A welding robot needs the link between its shoulder and its elbow, whose parallel axes lie 614 mm apart; it stands to the right of both joints. Measured rightward from the robot's middle plane, the shoulder reducer's 134 mm output face is at 114 mm, with twelve M10 threads on 112 mm and an 8 mm pin 59 mm out, and the elbow's 110 mm face is at 84 mm, with ten M10 on 82 mm and a pin 47 mm out, each pin midway between two threads; the reducer cases, 189 and 159 mm across, reach into the link's ends and need covering. Both output faces are open in the middle, 24 mm across; the link has to seal the reducers' grease in there and let more be pumped in from outside. The M10 screws are tightened to 48 kN each, and their heads bear on the link through 4.76 mm thick steel rings, 88 mm inside and 136 mm outside at the shoulder, 58 and 106 mm at the elbow. The drives peak at 1700 and 1020 N m and the swivel twists the upright link with 1190 N m, M16 stop screws 145 mm from the shoulder axis and 107 mm from the elbow's, 20° and 21° behind the line between the axes, take 12 and 9.5 kN, cables are clamped outside at heights of 225 and 375 mm, and 3,000 are needed a year.

The link swings with everything above it, so it should be light, and it has to be stiff in twist. I make it a closed hollow section, sand-cast in A356 and heat-treated; the cavity needs a sand core, which pressure die casting can't use.

At mid-height the shank is 96 by 63 mm with 7 mm walls. The peak twist makes about 1190 N m / (2 × 4500 mm² × 7 mm) = 19 MPa there. The core hangs in two windows of 36 by 60 mm in the inner wall, so that wall is 13 mm thick to carry the twist round them.

Each end is a cup whose skirt covers the reducer's case. Its floor is 15 mm thick at the shoulder and 23 at the elbow, and the screws pass through it from outside, over the steel rings: bare heads would press on the casting with 48 kN / 106 mm² = 450 MPa, and crush it. A milled recess centres the output face. The pin stands in a radial slot, so it sets the angle without fighting that fit. Solid bosses back the stop screws and the clamps' M6 threads.

The part in FreeCAD (millimetres):

```python
"""Lower arm. x is forward, y to the robot's left and z up, from where the shoulder's axis meets the robot's middle plane; distances to the right are negative y."""

import math
import FreeCAD as App
import Part
from FreeCAD import Vector


def ring(circle, count, first=0, about=(0, 0)):
    """Points spaced evenly on a bolt circle."""
    turns = [math.radians(first + 360 * k / count) for k in range(count)]
    return [(about[0] + circle / 2 * math.cos(t), about[1] + circle / 2 * math.sin(t)) for t in turns]


def polar(radius, angle, about=(0, 0)):
    return ring(2 * radius, 1, angle, about)[0]


def inset(corners, by):
    return [(u, v, r - by) for u, v, r in corners]


LOWER_ARM = 614
ORIGIN = (0, 0)
DRAFT, STOCK, LEAD = 1.5, 3, 0.5
SLIP = 0.04
PITCH = {3: 0.5, 4: 0.7, 5: 0.8, 6: 1, 8: 1.25, 10: 1.5, 12: 1.75, 16: 2}
TAP_DRILL = {3: 2.5, 4: 3.3, 5: 4.2, 6: 5, 8: 6.8, 10: 8.5, 12: 10.2, 16: 14}
CLEAR = {3: 3.4, 4: 4.5, 5: 5.5, 6: 6.6, 8: 9, 10: 11}
MARK_WIDE, MARK_DEEP, MARK_LONG = 4, 2.5, 6
SHOULDER_REDUCER = dict(outside=189, height=46, carrier=134, out_circle=112, out_screw=10, out_count=12)
ELBOW_REDUCER = dict(outside=159, height=40, carrier=110, out_circle=82, out_screw=10, out_count=10)
CORD, CARRIER_RING = 2, 58  # of the O-rings, which are squeezed by a fifth; the bore of the one on a carrier's face
CARRIER_DOWEL = (8, 20)
DOWEL_FLOAT = 1  # a dowel beside a pilot or another dowel stands in a slot that points at it, with this much room each way
STOP_SCREW = 16
STOP_LENGTH = 25
STOP_BOSS = 36
STOP_THREAD = STOP_LENGTH + 1.5 * PITCH[STOP_SCREW]
SHOULDER_HUB = 210
SHOULDER_SEAM = -90
SHOULDER_SEAT = -68
SHOULDER_STOP = (145, 110)  # on the lower arm: radius and angle
ELBOW_AT = (0, LOWER_ARM)
SEAM_GAP, ARM_WALL, ARM_PARTING = 2, 7, -108
ELBOW_HUB, ELBOW_SEAM, ELBOW_SEAT = 176, -64, -44
SHANK = [  # z, x from and to, y from and to, fullness
    (0, -102, 102, -141, -94, 6),
    (60, -97, 94, -151, -94, 5.5),
    (130, -81, 62, -158, -94, 5),
    (220, -73, 34, -159, -94, 4.5),
    (330, -72, 24, -153, -90, 4.5),
    (440, -67, 35, -140, -79, 4.5),
    (530, -74, 64, -130, -69, 5),
    (614, -85, 85, -122, -68, 6),
]
SHANK_ROOM = (125, 505)
ARM_WINDOWS, ARM_WINDOW = [(-20, 245), (-18, 425)], (36, 60)
ARM_SWELL = 6  # the wall that the windows pierce is thicker by this much, and carries the arm's torsion round them
ARM_HUBS = [
    dict(at=ORIGIN, d=SHOULDER_HUB, reducer=SHOULDER_REDUCER, seam=SHOULDER_SEAM, seat=SHOULDER_SEAT,
         web=-129, back=-146, tip=(-8, 112, 34), mark=45, inward=90),
    dict(at=ELBOW_AT, d=ELBOW_HUB, reducer=ELBOW_REDUCER, seam=ELBOW_SEAM, seat=ELBOW_SEAT,
         web=-107, back=-126, tip=(-6, 522, 30), mark=180, inward=-90),
]
ARM_CLAMPS, CLAMP_SEAT = [(-21, 225), (-21, 375)], -162
ELBOW_STOP = (107, -111)
ARM_STOPS = [(polar(*ELBOW_STOP, ELBOW_AT), ELBOW_SEAM), (polar(*SHOULDER_STOP), SHOULDER_SEAM - SEAM_GAP)]  # place, seat
PRESSURE_WIDE = 24
CLAMP_SPAN = 80


def outline(corners, level):
    """The wire of arcs and tangents round two corner circles."""
    (u0, v0, r0), (u1, v1, r1) = corners
    ahead = math.atan2(v1 - v0, u1 - u0)
    side = math.acos((r0 - r1) / math.hypot(u1 - u0, v1 - v0))

    def on(corner, turn):
        u, v, r = corner
        return Vector(u + r * math.cos(turn), level, v + r * math.sin(turn))

    a, b = on(corners[0], ahead - side), on(corners[1], ahead - side)
    c, d = on(corners[1], ahead + side), on(corners[0], ahead + side)
    return Part.Wire([
        Part.LineSegment(a, b).toShape(),
        Part.Arc(b, on(corners[1], ahead), c).toShape(),
        Part.LineSegment(c, d).toShape(),
        Part.Arc(d, on(corners[0], ahead + math.pi), a).toShape(),
    ])


def disc(d, about=ORIGIN):
    return [(*about, d / 2)]


def spun(profile, about, seam=17):
    """Revolves a closed profile of (diameter, y) points; the surfaces' seams lie at the given angle."""
    t = math.radians(seam)
    points = [Vector(about[0] + d / 2 * math.cos(t), y, about[1] + d / 2 * math.sin(t)) for d, y in profile]
    face = Part.Face(Part.makePolygon([*points, points[0]]))
    return face.revolve(Vector(about[0], 0, about[1]), Vector(0, 1, 0), 360)


def pad(corners, start, end, draft=0, edge=0, seam=17):
    """Extrudes an outline along y from one level to another, drafted toward its end and rounded there."""
    by = abs(end - start) * math.tan(math.radians(draft))
    if len(corners) == 1:
        u, v, r = corners[0]
        block = spun([(0, start), (2 * r, start), (2 * (r - by), end), (0, end)], (u, v), seam)
    elif draft:
        block = Part.makeLoft([outline(corners, start), outline(inset(corners, by), end)], True, True)
    else:
        block = Part.Face(outline(corners, start)).extrude(Vector(0, end - start, 0))
    if edge:
        block = block.makeFillet(edge, [e for e in block.Edges if abs(e.CenterOfMass.y - end) < 1e-4])
    return block


def drill_point(d):
    return d / 2 / math.tan(math.radians(70))


def bore(about, d, top, floor, island=0, lead=0):
    """A bore or a ring groove, with a lead-in chamfer at the top of one that goes down along -y."""
    mouth = [(d, top - lead), (d + 2 * lead, top)] if lead else [(d, top)]
    return spun([(island, floor), (d, floor), *mouth, (island, top)], about)


def drill(about, d, top, floor):
    """A drilled hole that goes down along -y."""
    return spun([(0, floor - drill_point(d)), (d, floor), (d, top), (0, top)], about)


def tap(about, d, top, depth, way):
    """A tapped hole in a face that looks along +y (way 1) or -y (way -1)."""
    core = TAP_DRILL[d]
    end = top - way * depth
    deep = end - way * 2.5 * PITCH[d]
    return spun([(0, deep - way * drill_point(core)), (core, deep), (core, end), (d, end), (d, top), (0, top)], about)


def zero_mark(about, radius, angle, face):
    """A notch in a rim of that radius, cut in from its face."""
    ends = (radius - MARK_DEEP + MARK_WIDE / 2, radius + MARK_WIDE)
    return pad([(*polar(r, angle, about), MARK_WIDE / 2) for r in ends], face, face - MARK_LONG)


def dowel_slot(about, radius, angle, d, face, deep):
    """Its flanks clock a joint by the dowel, and leave the centring to the pilot or the other dowel"""
    ends = [(*polar(radius + hand * DOWEL_FLOAT, angle, about), (d + SLIP / 2) / 2) for hand in (-1, 1)]
    return pad(ends, face, face - deep)


def spline(points, first, last):
    """A cubic spline through points at even parameters, with the given derivatives at its ends."""
    end = len(points) - 1
    slopes, shares = [first], [0]
    for i in range(1, end):
        shares.append(1 / (4 - shares[-1]))
        slopes.append(((points[i + 1] - points[i - 1]) * 3 - slopes[-1]) * shares[-1])
    slopes.append(last)
    for i in range(end - 1, 0, -1):
        slopes[i] = slopes[i] - slopes[i + 1] * shares[i]
    inner = [points[i] * 2 + slopes[i] * (2 / 3) - points[i + 1] + slopes[i + 1] * (1 / 3) for i in range(1, end)]
    poles = [points[0], points[0] + first * (1 / 3), *inner, points[-1] - last * (1 / 3), points[-1]]
    curve = Part.BSplineCurve()
    curve.buildFromPolesMultsKnots(poles, [4] + [1] * (end - 1) + [4], [float(k) for k in range(end + 1)], False, 3)
    return curve.toShape()


def section(z, x0, x1, y0, y1, power, mid, slope):
    """A superelliptic section across z, widest at level mid, from where both halves lean in by the draft."""
    x, half, edges = (x0 + x1) / 2, (x1 - x0) / 2, []
    for high in (y1 - mid, y0 - mid):
        lean = min(slope * abs(high), 0.6 * half)
        turns = [k * math.pi / 400 for k in range(401)]
        rise = [abs(math.sin(t)) ** (2 / power) if 0 < k < 400 else 0 for k, t in enumerate(turns)]
        fine = [Vector(x + (half - lean * r) * math.copysign(abs(math.cos(t)) ** (2 / power), math.cos(t)), mid + high * r, z)
                for t, r in zip(turns, rise)]
        run = [0]
        for a, b in zip(fine, fine[1:]):
            run.append(run[-1] + (b - a).Length)
        points, i = [fine[0]], 0
        for k in range(1, 12):
            s = run[-1] * k / 12
            while run[i + 1] <= s:
                i += 1
            points.append(fine[i] + (fine[i + 1] - fine[i]) * ((s - run[i]) / (run[i + 1] - run[i])))
        points.append(fine[-1])
        first, last = [Vector(-lean, hand * high, 0).normalize() * (run[-1] / 12) for hand in (1, -1)]
        edges.append(spline(points, first, last))
    return Part.Wire(edges)


def even(rows, count=20):
    """Rows at even steps, on curves that pass through the given ones without overshoot."""
    gaps = [b[0] - a[0] for a, b in zip(rows, rows[1:])]
    rates = [[(v - u) / h for u, v in zip(a, b)] for a, b, h in zip(rows, rows[1:], gaps)]
    slopes = [rates[0], *([2 * p * q / (p + q) if p * q > 0 else 0 for p, q in zip(a, b)] for a, b in zip(rates, rates[1:])), rates[-1]]
    out = []
    for i in range(count):
        s, k = i * sum(gaps) / (count - 1), 0
        while k < len(gaps) - 1 and s > gaps[k]:
            s, k = s - gaps[k], k + 1
        t, h = s / gaps[k], gaps[k]
        out.append([(1 + 2 * t) * (1 - t) ** 2 * a + t * (1 - t) ** 2 * h * p + t * t * (3 - 2 * t) * b + t * t * (t - 1) * h * q
                    for a, b, p, q in zip(rows[k], rows[k + 1], slopes[k], slopes[k + 1])])
    return out


def lofted(rows, parting, wall=0):
    """A smooth upright body through rows of sections; with a wall, the room inside it."""
    near = [(rows[max(k - 1, 0)], rows[min(k + 1, len(rows) - 1)]) for k in range(len(rows))]
    rows = [(r[0], *(r[i] + wall * math.hypot(1, (b[i] - a[i]) / (b[0] - a[0])) * (1 if i % 2 else -1) for i in range(1, 5)), r[5])
            for r, (a, b) in zip(rows, near)]
    wires = [section(*r, parting, math.tan(math.radians(2 * DRAFT))) for r in even(rows)]
    return Part.makeLoft(wires, True, False, False, 8)


def clamp_holes(about=ORIGIN):
    return ring(CLAMP_SPAN, 2, 0, about)


def carrier_seat(hub):
    """The skirt over a reducer's case, and the seat of its carrier with an O-ring round the grease pocket."""
    reducer, rim = hub["reducer"], hub["seam"] - SEAM_GAP
    face = hub["seat"] - reducer["height"]
    screws = ring(reducer["out_circle"], reducer["out_count"], 0, hub["at"])
    return [
        bore(hub["at"], hub["d"] + 4, rim + STOCK, rim, reducer["outside"] - 8),
        bore(hub["at"], reducer["carrier"], face + STOCK, face, 0, LEAD),
        bore(hub["at"], CARRIER_RING + 2 * CORD, face, face - 0.8 * CORD, 40),
        *[drill(point, CLEAR[reducer["out_screw"]], face, hub["web"] - STOCK) for point in screws],
        dowel_slot(hub["at"], reducer["carrier"] / 2 - 8, 180 / reducer["out_count"], CARRIER_DOWEL[0], face, 10),
        zero_mark(hub["at"], hub["d"] / 2 - 1, hub["mark"], rim),
    ]


def pressure_seat(hub):
    """The ring under the carrier's screws, and the grease tap."""
    reducer, web = hub["reducer"], hub["web"]
    circle = reducer["out_circle"]
    return [
        bore(hub["at"], circle + PRESSURE_WIDE + 1, web - STOCK, web, circle - PRESSURE_WIDE - 2),
        tap(hub["at"], 6, web - 2, hub["seat"] - reducer["height"] - web, -1),
    ]


def arm_skin():
    skin = lofted(SHANK, ARM_PARTING)
    for hub in ARM_HUBS:
        rim = hub["seam"] - SEAM_GAP + STOCK
        face = hub["seat"] - hub["reducer"]["height"]
        hub_disc = disc(hub["d"], hub["at"])
        skin = skin.fuse(pad(hub_disc, ARM_PARTING, rim, DRAFT, seam=hub["mark"])).removeSplitter()
        skin = skin.fuse(pad(hub_disc, ARM_PARTING, hub["back"], DRAFT, 12, hub["inward"])).removeSplitter()
        skin = skin.cut(pad(disc(hub["reducer"]["outside"] + 5, hub["at"]), rim, face + STOCK, 2 * DRAFT, 4))
        skin = skin.cut(pad(disc(44, hub["at"]), face + STOCK, face - 5, 10, 2))  # grease pocket
        skin = skin.cut(pad([(*hub["at"], hub["d"] / 2 - 22), hub["tip"]], hub["back"] - 18, hub["web"] - 2, 14, 5))
    for clamp in ARM_CLAMPS:
        skin = skin.fuse(pad([(*point, 10) for point in clamp_holes(clamp)], ARM_PARTING, CLAMP_SEAT, DRAFT)).removeSplitter()
    for point, seat in ARM_STOPS:
        skin = skin.fuse(pad(disc(STOP_BOSS, point), seat - 14, seat, 2 * DRAFT)).removeSplitter()
    return skin


def arm_window(point):
    wide, long = ARM_WINDOW
    return [(*end, wide / 2) for end in ring(long - wide, 2, 90, point)]


def arm_room():
    room = lofted([(*row, y1 - ARM_SWELL, fullness) for *row, y1, fullness in SHANK], ARM_PARTING - 2 - ARM_SWELL, ARM_WALL)
    low, high = SHANK_ROOM
    room = room.common(Part.makeBox(300, 200, high - low, Vector(-150, -200, low)))
    for hub in ARM_HUBS:
        room = room.cut(pad(inset([hub["tip"]], -ARM_WALL), hub["back"] - 18, hub["web"] + ARM_WALL, 10, 6, -hub["inward"]))
    for clamp in ARM_CLAMPS:
        for point, outward in zip(clamp_holes(clamp), (0, 180)):
            room = room.cut(pad(disc(20, point), CLAMP_SEAT, CLAMP_SEAT + 21, seam=outward))
    for hub, (point, seat) in zip(reversed(ARM_HUBS), ARM_STOPS):
        ends = [(*point, STOP_BOSS / 2 - 2), (point[0], hub["at"][1], STOP_BOSS / 2 - 2)]
        room = room.cut(pad(ends, seat, seat - STOP_THREAD - 12))
    for point in ARM_WINDOWS:
        room = room.fuse(pad(arm_window(point), ARM_PARTING, -45, DRAFT)).removeSplitter()
    return room


arm = arm_skin().cut(arm_room())
for hub in ARM_HUBS:
    for tool in carrier_seat(hub) + pressure_seat(hub):
        arm = arm.cut(tool)
for clamp in ARM_CLAMPS:
    for point in clamp_holes(clamp):
        arm = arm.cut(tap(point, 6, CLAMP_SEAT, 11, -1))
for point, seat in ARM_STOPS:
    arm = arm.cut(tap(point, STOP_SCREW, seat, STOP_THREAD, 1))

result = arm.removeSplitter()
Part.show(result)
```
